Three of these link a belt pulley to the sliding disc of its clutch, so we need 12,000 a year. Each has to do two jobs: carry its third of 40 N·m round the axis, and let the disc move 0.4 mm along it, then pull it back and hold it against its stops.

One end is riveted to the pulley and the other to the disc, both on a radius of 53 mm and 55° apart. Rivets are 5 mm with 8.8 mm heads. At the disc's end the pulley's flange is cut away to a radius of 11 mm round a point 4.5 mm outside the rivet. Pulley and disc lie flat on either face of the link, but between the rivets the disc is recessed by 0.5 mm. It works dry at -30 to 120 °C, and is flexed at every engagement for the life of a car.

Stiff round the axis and soft along it means a thin flat leaf. It is spring steel, 0.8 mm thick and 15 wide, stamped from hard strip, tumbled to round its edges, and blackened.

The hole distance is 2 x 53 x sin 27.5° = 48.9 mm. The ends are round about the holes. Holes of 5.1 mm take the rivets.

The pull runs 53 x cos 27.5° = 47 mm from the axis, so each leaf carries 40,000/(3 x 47) = 284 N. Beside a hole that is 284/(0.8 x 9.9) = 36 MPa. About 40 mm bends freely between the rivet heads, and the 0.4 mm stroke adds 3 x 206,000 x 0.4 x 0.8/40² = 124 MPa.

The leaf is drawn flat, as it lies once riveted but for a bow of 0.2 mm into the disc's recess. The press gives it a 3° set beforehand, and that set supplies the force that holds the disc on its stops. It must be a single bend toward the disc, as an even curve would give no force. It must lie just inside the recess, 8 mm from the centre of the disc's hole, as nearer the rivet the disc's face would press it flat. Pulling the leaf flat leaves a lasting (2 - 3 x 3.6/40) x 206,000 x 0.0524 x 0.8/40 = 370 MPa at the edge of the disc's rivet head, 3.6 mm from the bend. With the pull and the stroke that makes 530 MPa, under half the strength of strip hardened to 1,200 MPa, which is the least to order.

The model, in FreeCAD:

```python
"""Strap."""

import math
import FreeCAD as App
import Part
from FreeCAD import Vector


def polar(r, angle, centre=(0, 0)):
    return centre[0] + r * math.cos(math.radians(angle)), centre[1] + r * math.sin(math.radians(angle))


STRAP_T = 0.8
STRAP_W = 15
RIVET_R = 53
RIVET_HOLE = 5.1
SCALLOP_ANGLES, RIVET_ANGLES = ([first + 120 * k for k in range(3)] for first in (35, 90))
STRAP_SPAN = math.dist(polar(RIVET_R, SCALLOP_ANGLES[0]), polar(RIVET_R, RIVET_ANGLES[0]))

x = STRAP_SPAN / 2
r = STRAP_W / 2
outline = Part.Wire([
    Part.LineSegment(Vector(-x, -r, 0), Vector(x, -r, 0)).toShape(),
    Part.Arc(Vector(x, -r, 0), Vector(x + r, 0, 0), Vector(x, r, 0)).toShape(),
    Part.LineSegment(Vector(x, r, 0), Vector(-x, r, 0)).toShape(),
    Part.Arc(Vector(-x, r, 0), Vector(-x - r, 0, 0), Vector(-x, -r, 0)).toShape(),
])
strap = Part.Face(outline).extrude(Vector(0, 0, STRAP_T))
holes = [Part.makeCylinder(RIVET_HOLE / 2, STRAP_T + 2, Vector(cx, 0, -1)) for cx in (-x, x)]

result = strap.cut(holes)
Part.show(result)
```
